On a racing quadcopter the pilot's camera, 8 g and 20 mm wide, hangs between two 2 mm side plates whose inner faces are 25 mm apart, and this piece fills the 2.5 mm gap on each side, keeps crash shocks from the camera and holds its tilt. From the tilt axis as datum, the plate has an opening 15 mm in diameter with three rounded lobes at 120 degrees, one pointing up, that reach 10.2 mm out; an M2 x 5 cap screw, with a head 3.8 mm across and 2 mm high, runs along the axis into a thread 4.5 mm deep in the camera. A finger on the lens must be able to change the angle, flight at 9 g must not, and nothing may stand out past the plate; 1,200 a year are wanted.

Friction has to hold the camera yet yield to a finger, and the piece has to absorb knocks, so I mould it in TPU. Its three lobes key it in the plate, and it is 0.15 mm larger than the opening all round, so it stays put when the camera turns.

Only a boss 8 mm across touches the camera. It stands 2.8 mm from the plate in a 2.5 mm gap, so the plate squeezes it against the camera by 0.3 mm. The rest of the face lies 0.6 mm back and stays clear. If the whole face rubbed, its larger radius would make the camera much harder to turn.

A flange 22 mm across stops the insert against the plate's inner face. From outside, a conical recess 3.2 mm deep sinks the 2 mm screw head below the surface. It leaves 1.6 mm of TPU under the head, squeezed to 1.3 mm, so about 3.7 mm of the screw enters the camera. The grip needs a flight test.

The model, in build123d:

```python
"""Camera insert. The face of its boss, which bears on the camera, lies on z = 0."""

import math
from build123d import *

SIDE_T = 2
POST_L = 25
M2_CLEAR = 2.2
CAMERA_W = 20
INSERT_D, LOBE_OUT, LOBE_R, LOBE_ROOT_R, LOBE_BLEND = 15, 9, 1.2, 2.6, 1.2
INSERT_GRIP, INSERT_SQUEEZE = 0.15, 0.3  # how much larger it is than its opening, a side, and than the gap beside the camera
INSERT_FLANGE, INSERT_FACE, INSERT_RIM, INSERT_LEAD = 22, 18.5, 0.7, 0.4
INSERT_BOSS, INSERT_RELIEF = 8, 0.6  # only a boss round the screw bears on the camera, and the cone behind it gives, so a finger can tilt it
INSERT_DEEP = POST_L / 2 - CAMERA_W / 2 + INSERT_SQUEEZE
RECESS_D, RECESS_FLOOR_D, RECESS_DEEP = 11.5, 7, 3.2
DOWN = (Align.CENTER, Align.CENTER, Align.MAX)


def polar(r, angle):
    return Vector(r * math.cos(math.radians(angle)), r * math.sin(math.radians(angle)))


def rounded(corners):
    """A polygon with its own radius at each corner."""
    with BuildSketch(mode=Mode.PRIVATE) as shape:
        with BuildLine():
            Polyline([c[:2] for c in corners], close=True)
        make_face()
        for x, y, r in corners:
            if r:
                fillet(shape.vertices().sort_by_distance((x, y, 0))[0], r)
    return shape.sketch


def tangent(a, b):
    """The ends of the straight run from circle a to circle b; each is (x, y, r), r negative where the run turns clockwise."""
    span = Vector(b[0] - a[0], b[1] - a[1])
    side = polar(1, math.degrees(math.atan2(span.Y, span.X) - math.asin((b[2] - a[2]) / span.length)) - 90)
    return Vector(a[:2]) + side * a[2], Vector(b[:2]) + side * b[2]


def belt(*circles):
    """The outline that a belt takes round the circles, anticlockwise."""
    with BuildSketch(mode=Mode.PRIVATE) as shape:
        with BuildLine():
            runs = [Line(*tangent(a, b)) for a, b in zip(circles, circles[1:] + circles[:1])]
            for a, b in zip(runs, runs[1:] + runs[:1]):
                TangentArc(a @ 1, b @ 0, tangent=a % 1)
        make_face()
    return shape.sketch


def turned(points):
    """The half section (r, z) of a round piece."""
    with BuildSketch(Plane.XZ, mode=Mode.PRIVATE) as section:
        add(rounded([(*p, 0)[:3] for p in points]))
    return section.sketch


def lobed(grow):
    """The three-lobed outline that keys an insert in its side plate."""
    with BuildSketch(mode=Mode.PRIVATE) as shape:
        Circle(INSERT_D / 2 + grow)
        with PolarLocations(0, 3, 90):
            add(belt((INSERT_D / 2 - LOBE_ROOT_R, 0, LOBE_ROOT_R + grow - 0.2), (LOBE_OUT, 0, LOBE_R + grow)))
        fillet([v for v in shape.vertices() if abs(Vector(v).length - INSERT_D / 2 - grow) < 1e-4 and abs(v.Y) > 1e-4], LOBE_BLEND - grow)
    return shape.sketch


top, boss = INSERT_DEEP + SIDE_T, INSERT_BOSS / 2
with BuildPart() as insert:
    revolve(turned([(0, 0), (boss, 0), (boss + INSERT_RELIEF, INSERT_RELIEF), (INSERT_FACE / 2, INSERT_RELIEF),
                    (INSERT_FLANGE / 2, INSERT_DEEP - INSERT_RIM), (INSERT_FLANGE / 2, INSERT_DEEP), (0, INSERT_DEEP)]), Axis.Z)
    with BuildSketch(Plane.XY.offset(INSERT_DEEP)):
        add(lobed(INSERT_GRIP))
    extrude(amount=SIDE_T)
    chamfer(insert.edges().group_by(Axis.Z)[-1], INSERT_LEAD)
    with Locations((0, 0, top)):
        Cone(RECESS_FLOOR_D / 2, RECESS_D / 2, RECESS_DEEP, align=DOWN, mode=Mode.SUBTRACT)
    Hole(M2_CLEAR / 2)

result = insert.part
```
